Needed 4,000 times a year, this cover closes the front of an indoor cleaning robot above its bumper, which stands 29 mm further forward and takes the direct hits. Measured in mm from the centre line (x), mid-length (y, nose negative) and floor (z), it runs from the bumper's top edge at z 123.7 to a collar whose lower edge is the plane z = 449.5 + 0.265y. Its nose lies at y -232 at the foot and -226 at the top, and side covers overlap it from y -31 rearward. A flat steel upright at y -192 offers fixing points at x ±92, z 195 and z 360. It carries a camera frame, 154 × 126 with its centre at z 311 and its panes around z 346, and on the right a sensor looks out at y -45, z 298.

A large visible cover in this number is a moulding. ABS with a 3 mm wall is enough, because the bumper takes the direct hits.

The mould's outer half leaves forward. The flanks spread by about 7° toward the rear, so they release without slides. Diagonal grooves, 6 apart, cross the skin. They are 0.6 deep in front but fade to less than 0.2 on the flanks, where the mould slides along them.

Four bosses, 10 across with 3.85 pilots for 4.8 thread-forming screws, reach back to the upright's face at the fixing points. The camera frame sits in a seat 1.3 deep with 0.4 of play around it. Behind the panes the wall is cut through from z 318.5 upward; below that it stays whole and backs the frame.

The sensor's opening is 34 high and runs out at the rear edge. The shell ends at y -22, so the side cover laps over it.

The part in build123d (millimetres):

```python
"""Front shell."""

import math
from functools import cache
from itertools import accumulate
from build123d import *

X, Y, Z = Vector(1, 0, 0), Vector(0, 1, 0), Vector(0, 0, 1)
SIDES = (1, -1)  # left, right
WALL = 3
SEAM = 0.6
PILOT = 3.85
FOOT = [(0, -232), (63, -228), (114, -218), (152, -202), (177, -164), (194, -88), (201, -30), (205, 44), (200, 115), (178, 168), (140, 210), (85, 240), (0, 255)]
WAIST = [(0, -226), (61, -222), (113, -210), (151, -189), (172, -147), (185, -80), (192, -28), (195, 44), (189, 112), (170, 160), (132, 200), (80, 228), (0, 243)]
WAIST_PLANE = (449.5, 0.265)
BELT_LINE = 124
SHELL_END = -22
GROOVE_PITCH, GROOVE_W, GROOVE_DEPTH = 6, 2.6, (0.1, 0.6)  # between the diagonal ribs; the depths on the flanks and in front
BEZEL_W, BEZEL_H, BEZEL_Z, BEZEL_SINK = 154, 126, 311, 1.3
CAMERA_Z = 346
SIDE_WINDOW_Y, SIDE_WINDOW_Z = -76, (281, 315)
FRONT_SCREWS, FRONT_STUDS = ([(s * 92, z) for s in SIDES] for z in (360, 195))
FRONT_WALL_Y = -192


def cut(*tools):
    add(list(tools), mode=Mode.SUBTRACT)


def span(x0, x1, y0, y1, z0, z1):
    return Solid.make_box(abs(x1 - x0), abs(y1 - y0), abs(z1 - z0), Plane((min(x0, x1), min(y0, y1), min(z0, z1))))


def face_at(at, way):
    """A sketch plane that looks along way; its first axis is x, or y if it looks along x."""
    way = Vector(way).normalized()
    return Plane(at, x_dir=Y if abs(way.X) > 0.99 else X if abs(way.X) < 1e-9 else Z.cross(way), z_dir=way)


def rod(at, way, d, length, draft=0):
    """A cylinder from at; with draft it narrows along its way."""
    if draft:
        return Solid.make_cone(d / 2, d / 2 - length * math.tan(math.radians(draft)), length, face_at(at, way))
    return Solid.make_cylinder(d / 2, length, face_at(at, way))


def boss(at, way, d, pilot, length=60):
    """A cored boss, from its seat toward the wall that it stands on."""
    return rod(at, way, d, length, -0.6).cut(rod(at, way, pilot, length, 0.6))


def outline(points):
    """A closed outline; a third number rounds that corner."""
    with BuildSketch() as sketch:
        Polygon(*[p[:2] for p in points], align=None)
        for x, y, *radius in points:
            if radius and radius[0]:
                fillet(sketch.vertices().sort_by_distance((x, y, 0))[0], radius[0])
    return sketch.face()


def drawn(face, plane, length, draft):
    """A face extruded along its plane's normal; with draft it narrows on its way."""
    solid = Solid.extrude(face, plane.z_dir * length)
    flanks = [f for f in solid.faces() if abs(f.normal_at().dot(plane.z_dir)) < 0.5]
    return solid.draft(flanks, plane, draft) if draft else solid


def prism(plane, points, length, draft=0):
    return drawn(plane * outline(points), plane, length, draft)


def slab(axis, points, start, end):
    """An outline in (y, z), (x, z) or (x, y), drawn along "x", "y" or "z"."""
    low, high = sorted((start, end))
    return prism({"x": Plane.YZ.offset(low), "y": Plane.XZ.offset(-high), "z": Plane.XY.offset(low)}[axis], points, high - low)


def pad(at, way, w, h, r, length, draft=0):
    """A rounded rectangle drawn from at."""
    plane = face_at(at, way)
    with BuildSketch(plane) as sketch:
        RectangleRounded(w, h, max(r, length * math.tan(math.radians(draft)) + 0.4))
    return drawn(sketch.sketch.face(), plane, length, draft)


def height(plane, y):
    return plane[0] + plane[1] * y


def above(plane, lift=0):
    return slab("x", [(-400, height(plane, -400) + lift), (400, height(plane, 400) + lift), (400, 900), (-400, 900)], -400, 400)


def both(half):
    """The whole of an outline whose left half is given."""
    return [*half, *[(-x, *rest) for x, *rest in half[::-1] if x]]


def mix(a, b, t):
    return [(p[0] + (q[0] - p[0]) * k, p[1] + (q[1] - p[1]) * k) for p, q, k in zip(a, b, t if isinstance(t, list) else [t] * len(a))]


def inward(half, inset):
    """A plan moved in along its normals."""
    ring, moved = [Vector(p) for p in both(half)], []
    for k in range(len(half)):
        back, on = ring[k] - ring[k - 1], ring[k + 1] - ring[k]
        way = (back.normalized() * on.length + on.normalized() * back.length).normalized()
        step = inset[k] if isinstance(inset, list) else inset
        moved.append((ring[k].X - way.Y * step if half[k][0] else 0, ring[k].Y + way.X * step))
    return moved


def form(rows, ruled=False, seam_at_tail=False):
    """A smooth body through rows of (plan, plane or height)."""
    start = (len(rows[0][0]) - 1) * seam_at_tail
    rings = [both(half)[start:] + both(half)[:start] for half, _ in rows]
    middle = rings[len(rings) // 2]
    knots = [0, *accumulate(math.dist(a, b) for a, b in zip(middle, middle[1:] + middle[:1]))]
    planes = [plane if isinstance(plane, tuple) else (plane, 0) for _, plane in rows]
    way = X * (-1 if seam_at_tail else 1)
    sections = [Edge.make_spline([Vector(x, y, height(plane, y)) for x, y in ring + ring[:1]], [way, way], parameters=knots, scale=False) for ring, plane in zip(rings, planes)]
    body = Solid.make_loft([Wire([edge]) for edge in sections], ruled)
    for face in body.faces().filter_by(GeomType.BSPLINE):  # a knot at mid height leaves the shape as it is and speeds up cuts
        surface = face.geom_adaptor()
        surface.InsertVKnot(sum(surface.Bounds()[2:]) / 2, 1, 1e-6, False)
    return body


def between(a, b, t):
    return (a[0] + (b[0] - a[0]) * t, a[1] + (b[1] - a[1]) * t)


@cache
def front_form(inset):
    return form([(inward(mix(FOOT, WAIST, t), inset), between((BELT_LINE, 0), WAIST_PLANE, t)) for t in (-0.45, 1.25)], True, True)


@cache
def ribbed_form(inset):
    """The front's body with grooves that wind round it at 45 degrees. They grow shallow toward the flanks, where the cavity slides along them."""
    levels = range(BELT_LINE - 10, 451, 16)
    rings = [front_form(0).intersect(Plane.XY.offset(z)).edges()[0] for z in levels]
    girth = rings[0].length
    count, rails = round(girth / GROOVE_PITCH / math.sqrt(2)), []
    for k in range(count):
        for share in (-0.5, 0, 0.5):
            points = []
            for z, ring in zip(levels, rings):
                u = ((k + share * GROOVE_W / GROOVE_PITCH) / count + z / girth) % 1
                out = (ring % u).cross(Z)
                depth = GROOVE_DEPTH[0] + (GROOVE_DEPTH[1] - GROOVE_DEPTH[0]) * math.tanh(6 * out.Y ** 2)
                points.append(ring @ u - out * (inset + depth * (share == 0)))
            rails.append(Edge.make_spline(points, parameters=list(levels)))
    flanks = [Face.make_surface_from_curves(a, b) for a, b in zip(rails, rails[1:] + rails[:1])]
    return Solid(Shell(flanks + [Face(Wire.make_polygon([rail @ end for rail in rails])) for end in (0, 1)]))


def bezel_pad(inset, start=-240, length=40):
    return pad((0, start, BEZEL_Z), Y, BEZEL_W - 2 * inset, BEZEL_H - 2 * inset, 10 - inset, length)


with BuildPart() as shell:
    add(ribbed_form(0) & span(-250, 250, -250, SHELL_END, BELT_LINE + SEAM / 2, 500))
    cut(above(WAIST_PLANE, -SEAM))
    cut(front_form(WALL).cut(*[boss((x, FRONT_WALL_Y, z), -Y, 10, PILOT) for x, z in FRONT_SCREWS + FRONT_STUDS]))
    cut(bezel_pad(-0.4).cut(front_form(BEZEL_SINK)), bezel_pad(1.2) & span(-90, 90, -250, -190, CAMERA_Z - 27.5, 400))
    cut(span(-220, -170, SIDE_WINDOW_Y, 0, *SIDE_WINDOW_Z))

result = shell.part
```
